If a robot's control fails, this piece ends the shoulder's travel by meeting a steel arc. It is renewed after a crash. Datum: shoulder axis, and the face of the arm's hub; mm.

- Arc, fixed on the shoulder: radius 89.5 to 108.5, from 1 to 16 above the hub's face, covering 101.6° of the circle. The screws that hold it lie on radius 98.
- Round the rest of that circle, nine more M8 screws hold the reducer. Their heads point at the hub and end 8 above its face; the nose must pass them.
- Total travel between the two ends of the arc: 249°.
- The arm's hub is heat-treated cast aluminium, solid from radius 75 to 115 and 35 deep; it must not yield.
- Load: the drive's peak torque of 2,750 N m, from either side.
- Indoor use, no paint in the joint.
- One for each robot, 200 a year, plus spares.

The travel sets the nose. The arc leaves 258.4° free and the arm uses 249°, so the nose may fill 9.4°: 16 mm at radius 98. It is round, 15.9 mm, and stands 7.5 mm proud, which gives 6.5 mm of contact with the arc and passes the reducer's screw heads with 0.5 mm to spare. It can't be taller.

The force is 2,750 / 0.098 = 28 kN. It shears the nose with 141 MPa and bends it with about 300 MPa, which C45 steel bears; aluminium wouldn't. I mill the piece from bar and blacken it.

The hub needs a gentler grip, so the nose grows from a curved key, 16 wide and 17.5 deep, let into a pocket. Its end presses on the casting with 28,000 / (16 x 17.5) = 100 MPa on average.

The key is 56 mm long on the curve, with round ends that suit a milled pocket. Two M5 screws with sunk heads keep it from tipping out of the pocket, and let it be changed.

The part in CadQuery (millimetres):

```python
"""J2 stop dog."""

import math
import cadquery as cq

CLEARANCE = {3: 3.4, 4: 4.5, 5: 5.5, 6: 6.6, 8: 9, 10: 11, 12: 13.5}
GEAR_CIRCLE = 196
NOSE = 16
NOSE_OUT = 7.5
DOG_LONG = 40
DOG_DEEP = 17.5
DOG_PLAY = 0.1
DOG_SCREW = 5
DOG_COUNTERBORE = (9, 8)


def polar(radius, angle):
    return radius * math.cos(angle), radius * math.sin(angle)


def bow(radius, span, width):
    """A sketch of a slot that runs so many radians round the origin, with its middle on the x axis."""
    a, r = span / 2, width / 2
    x, y = polar(radius, a)
    tip = (x - r * math.sin(a), y + r * math.cos(a))
    return (
        cq.Workplane("XY")
        .moveTo(*polar(radius + r, -a))
        .threePointArc((radius + r, 0), polar(radius + r, a))
        .threePointArc(tip, polar(radius - r, a))
        .threePointArc((radius - r, 0), polar(radius - r, -a))
        .threePointArc((tip[0], -tip[1]), polar(radius + r, -a))
        .close()
    )


def stop_dog():
    """A curved key under z = 0, with a round nose."""
    radius = GEAR_CIRCLE / 2
    dog_holes = [polar(radius, s * DOG_LONG / radius / 2) for s in (-1, 1)]
    return (
        bow(radius, DOG_LONG / radius, NOSE)
        .extrude(-DOG_DEEP)
        .moveTo(radius, 0)
        .circle((NOSE - DOG_PLAY) / 2)
        .extrude(NOSE_OUT)
        .pushPoints(dog_holes)
        .cboreHole(CLEARANCE[DOG_SCREW], *DOG_COUNTERBORE, depth=DOG_DEEP)
    )


result = stop_dog()
```
